- Closes the hand-knob end of a worm's housing on a water monitor, keeps the worm's bearing in place and seals the shaft.
- Datum: the housing's end face, a round boss 56 across; distances run outward.
- The housing's bore is 32. In it a 6002 ball bearing has its outer face 5 below the datum. Its inner ring turns and must not be touched.
- Three M4 threads lie on a 46 circle.
- A shim, 0.5 thick as a rule, goes under the part and is chosen to leave 0.05 of end play.
- The shaft is 11.9 across here. It carries a 1.5 mm O-ring, centred 3 outside the datum, in a groove 9.6 across at its root.
- A hand knob turns 12 outside the datum; screw heads must stay below it.
- Thrust from the worm: up to 1.0 kN. Hose spray outside.
- 120 a year.

All the working faces are round and share one axis, so the cap is turned from 6061 bar, drilled and anodised.

Its nose is 31.94 across, which centres it in the 32 bore. It is 5.5 long and, with the 0.5 shim, ends at the bearing's outer face. The nose is a ring, hollowed to 26, so it presses on the outer race only.

The flange is 56 across to match the boss, and 6 thick. Three 4.5 mm holes take M4 screws, each with a third of the thrust, 333 N. Shim, flange and heads stand 10.5 high, under the knob.

The 12 mm bore squeezes the O-ring into 1.2 mm, 20% of its cord. Its inner end flares to 14, so the ring slides in without being cut.

The O-ring seals the shaft only. Left dry, the joints between flange, shim and boss let spray seep in to the bearing, as the nose has 0.06 of play in the bore. So once the shim is chosen, both its faces get a thin coat of non-hardening jointing compound, all round and about the screw holes, before the cap is screwed down; the screws squeeze it out to a film, so the end play stays.

The part in OpenSCAD (millimetres):

```openscad
// Worm cap. z points outward from the flange's underside, which lies on the shim,
// 0.5 outside the housing's end face. Both faces of the shim are coated with
// jointing compound.

$fn = 96;

CLEAR = 4.5; // M4
WORM_BOSS = 56;
WORM_HALF = 64;
WORM_BEARING = [15, 32, 9];
WORM_PCD = 46;
WORM_SHIM = 0.5;
WORM_JOURNAL = WORM_HALF - 5;

r = WORM_BEARING[1] / 2 - 0.03;
nose = WORM_JOURNAL - WORM_HALF - WORM_SHIM;
eps = 0.01;

module ring(count, d, start = 0) {
    for (k = [0 : count - 1])
        rotate(start + 360 * k / count)
            translate([d / 2, 0, 0])
                children();
}

// The half section (radius, z) of a round piece.
module half() {
    polygon([
        [13, nose],
        [r - 0.5, nose],
        [r, nose + 0.5],
        [r, 0],
        [WORM_BOSS / 2, 0],
        [WORM_BOSS / 2, 5],
        [WORM_BOSS / 2 - 1, 6],
        [6, 6],
        [6, 0],
        [7, -2],
        [13, -2]
    ]);
}

difference() {
    rotate_extrude()
        half();
    ring(3, WORM_PCD)
        translate([0, 0, -eps])
            cylinder(d = CLEAR, h = 6 + 2 * eps);
}
```
